A robot's wrist tilts between two cheeks. On one side it hangs on a reducer; this part is the pivot on the other, and a drive shaft spins inside it.

Datum: the wrist housing's side face on the tilt axis, positive outward, mm. The housing has a Ø24 bore, 12 deep, and four M3 threads on a 31 circle, at 90, 150, 210 and 270°. In the cheek sits a 6808 bearing (40 × 52 × 7) from 5 to 12, located by the cheek. The drive shaft runs in two 6800 bearings (10 × 19 × 5) at 5 to 10 and 14 to 19. A pulley hub, Ø12.8, bears on the outer one's inner ring at 19.

When the forearm's roll drive peaks at 160 N m, over the 95 mm between the pivots, this side carries 1.7 kN. The shaft turns at up to 4,270 rpm. 400 a year.

Two sets of bearings share one axis here, one outside and one inside, so they belong on one turned piece of C45 that keeps them concentric.

A Ø24 spigot, 3 mm long, centres it in the housing. Outside, the Ø40 seat runs from 0 to 14 with no shoulder. The cheek fixes the 6808 bearing, and a shoulder here would fight it. Inside, a 4 mm lip of Ø17 separates two Ø19 bores, so each small bearing has a face to stop against.

The four M3 heads sit on the face at 14, between the Ø40 seat and a Ø24 neck that carries the outer small bearing. Their 3.4 mm holes leave 2.8 mm of steel to the seat and 4.3 mm to the bore. With about 10 mm of wall under the Ø40 seat, 1.7 kN is a light load.

The part in CadQuery (millimetres):

```python
"""Wrist journal."""

import cadquery as cq

LEAD = 0.5                      # chamfer at seats and shaft ends
PLAY = 0.04                     # off every pilot and slip fit
BEARING_FIT = 0.01              # off every bearing's seat in a bore, and on its seat on a shaft that turns
M3_CLEAR = 3.4
SHAFT_SEAT = (40 + BEARING_FIT) / 2                      # radius under an inner ring that turns
JOURNAL_SEAT = 9.5 - BEARING_FIT / 2
PILOT = 12 - PLAY / 2
BREAK = 0.3

# Half the turned section: points (r, z)
JOURNAL = [
    (JOURNAL_SEAT, -3 + BREAK), (JOURNAL_SEAT + BREAK, -3),
    (PILOT - LEAD, -3), (PILOT, -3 + LEAD), (PILOT, 0),
    (SHAFT_SEAT - LEAD, 0), (SHAFT_SEAT, LEAD),
    (SHAFT_SEAT, 14 - LEAD), (SHAFT_SEAT - LEAD, 14), (12, 14),
    (12, 19 - BREAK), (12 - BREAK, 19),
    (JOURNAL_SEAT + BREAK, 19), (JOURNAL_SEAT, 19 - BREAK),
    (JOURNAL_SEAT, 14), (8.5, 14), (8.5, 10), (JOURNAL_SEAT, 10),
]

journal = cq.Workplane("XZ").polyline(JOURNAL).close().revolve(360, (0, 0, 0), (0, 1, 0))

# Four of six places on the 31 mm pitch circle
screw_holes = (
    cq.Workplane("XY", origin=(0, 0, -0.5))
    .polarArray(31 / 2, 90, 180, 4)
    .circle(M3_CLEAR / 2)
    .extrude(14.5)
)

result = journal.cut(screw_holes)
```
